A cable chain brings air tubes up to the vertical arm of a robot. The tubes leave the chain's upper end and turn into an opening in the arm's front. Design the bracket that ties the chain to the arm and guards the tubes there. Heights are from the chain's end.

- Arm: 58 mm wide. One side has M4 threads 5.5 mm behind the front face, 30 and 90 mm up.
- Chain: 32 mm deep, its outer side level with that side of the arm; 52 mm wide, its middle 36 mm in front of the arm. Two M4 screws, 36 mm apart, hold it 15 mm below its end.
- Tube opening: on the arm's centreline, 26 mm wide, from 10 mm below to 50 mm above.
- Another arm passes close by, so nothing may stand more than 8 mm off the arm's side.
- The chain pulls with up to 30 N as the arm accelerates.
- 400 a year.

Because the chain's outer side is level with the arm's, one flat web can lie against both. It is 1.5 mm DC01 sheet, cut, folded and powder coated. With nuts and screws it stands less than 5 mm off the arm, so the other arm can pass.

The web laps 15.5 mm onto the arm's side, where two M4 screws hold it 60 mm apart. The chain's pull acts about 42 mm in front of them: 30 x 0.042 = 1.3 N m, or some 21 N on each screw. Two clinched nuts take the chain's screws, so no loose nut has to be held behind it.

A 38 mm flange is folded across the front, 71 mm ahead of the arm. It stiffens the thin web and covers the 32 mm deep chain and the tubes where they bend toward the arm. The bracket is 183 mm high, from 26 mm below the chain's end. The flange has six slanted slots and cut corners.

The part in build123d (millimetres):

```python
"""Product chain shield.

The chain's end lies at z = 1105, the arm's front face at y = -179 and its centreline at x = 0; -y is forward.
"""

import math
from functools import cache
from build123d import *

UP, DOWN, LEFT, RIGHT, FORE, AFT = (Vector(v) for v in ((0, 0, 1), (0, 0, -1), (-1, 0, 0), (1, 0, 0), (0, -1, 0), (0, 1, 0)))
BOTH = (-1, 1)
CUT = Mode.SUBTRACT
CLEAR = {3: 3.4, 4: 4.5, 5: 5.5, 6: 6.6, 8: 9, 12: 13.5, 16: 18}
CLINCH_HOLE = 5.4
SKIN = 1.5
FOLD = 2 * SKIN  # from a cover's outer corner to where its bend begins
GUIDE_H = 30
SEAT_DEPTH = 1
CROSS_Y = (-51, 30)
CROSS_SEAT_Y = CROSS_Y[0] + SEAT_DEPTH
SADDLE_T = 15
SADDLE_BACK = CROSS_SEAT_Y - GUIDE_H
SADDLE_FACE = SADDLE_BACK - SADDLE_T
HORN_Y = -250
HORN_W = 38
PIERCING, PIERCING_PITCH = (20, 8), 25.5
ARM_W = 58
ARM_D = 55
ARM_SEAT_Y = SADDLE_FACE - GUIDE_H
ARM_BACK = ARM_SEAT_Y + SEAT_DEPTH
ARM_Y = ARM_BACK - ARM_D / 2
ARM_SCREWS = [(a * 23.5, b * 22) for a in BOTH for b in BOTH]
SHIELD_Z, SHIELD_SCREWS = (1079, 1262), (1135, 1195)  # the arm's chain bracket
CHAIN_END = 30
Z_CHAIN_W = 75
X_CHAIN_W = 52
Y_CHAIN_Y = -215
Y_CHAIN_Z = (700, 533, 1105)
CHAIN_SCREWS = {Z_CHAIN_W: (-20, 20), X_CHAIN_W: (-18, 18)}


def side(x):
    return Plane.YZ.offset(x)


def front(y):
    return Plane.XZ.offset(-y)


def tangents(before, corner, after, radius):
    """Start, middle and end of the arc that rounds a corner."""
    a, b = (before - corner).normalized(), (after - corner).normalized()
    half = math.radians(a.get_angle(b)) / 2
    reach = radius / math.tan(half)
    return corner + a * reach, corner + (a + b).normalized() * (radius / math.sin(half) - radius), corner + b * reach


def outline(*corners, mode=Mode.ADD):
    """A closed sketch through (x, y) and (x, y, radius)."""
    points = [Vector(c[0], c[1]) for c in corners]
    arcs = [tangents(points[k - 1], p, points[(k + 1) % len(points)], c[2]) if len(c) > 2 else (p,) for k, (p, c) in enumerate(zip(points, corners))]
    edges = []
    for arc, following in zip(arcs, arcs[1:] + arcs[:1]):
        if len(arc) > 1:
            edges.append(Edge.make_three_point_arc(*arc))
        if (arc[-1] - following[0]).length > 1e-6:
            edges.append(Edge.make_line(arc[-1], following[0]))
    add(Face(Wire(edges)), mode=mode)


def circles(centres, d, mode=CUT):
    with Locations(*centres):
        Circle(d / 2, mode=mode)


def flange(a, b, inward, up, height=0, t=SKIN):
    """A square bend along the outer corner from a to b, with a wall of that height or none; the base lies toward inward."""
    plane, fold = Plane(origin=a, x_dir=inward, z_dir=Vector(inward).cross(Vector(up))), 2 * t
    height = max(height, fold)
    with BuildSketch(plane) as section:
        outline((fold, 0), (0, 0, fold), (0, height), (t, height), (t, t, t), (fold, t))
    run = Vector(b) - Vector(a)
    extrude(section.sketch, amount=run.length, dir=run.normalized())


def handed(hand):
    """Hand -1 is the mirror image of hand 1."""
    if hand < 0:
        mirror(about=Plane.YZ, mode=Mode.REPLACE)


def piercings(x, top, count, angle):
    with Locations(*[(x, top - k * PIERCING_PITCH) for k in range(count)]):
        RectangleRounded(*PIERCING, 0.8, rotation=angle)


SHIELD_NUTS = [(Y_CHAIN_Y + y, Y_CHAIN_Z[2] - CHAIN_END / 2) for y in CHAIN_SCREWS[X_CHAIN_W]]


def shield(hand):
    """Holds the vertical chain on the arm, and shields the tubes where they turn into it."""
    x, (z0, z1) = -ARM_W / 2 - SKIN, SHIELD_Z
    edge = x + HORN_W
    with BuildPart() as bracket:
        with BuildSketch(side(x)):
            outline((HORN_Y + FOLD, z0), (ARM_Y - 12, z0, 4), (ARM_Y - 12, z1, 4), (HORN_Y + FOLD, z1))
            circles(SHIELD_NUTS, CLINCH_HOLE)
            circles([(ARM_Y + ARM_SCREWS[0][1], z) for z in SHIELD_SCREWS], CLEAR[4])
        extrude(amount=SKIN)
        flange((x, HORN_Y, z0), (x, HORN_Y, z1), AFT, RIGHT, HORN_W)
        with BuildSketch(front(HORN_Y)):
            piercings(x + HORN_W / 2, 1235, 6, 45 * hand)
            outline((edge, z0), (edge, z0 + 15), (edge - 15, z0))
            outline((edge, z1), (edge - 17, z1), (edge, z1 - 17))
        extrude(amount=-SKIN, mode=CUT)
        handed(hand)
    return bracket.part


@cache
def make_product_chain_shield():
    return shield(-1)


result = make_product_chain_shield()
```
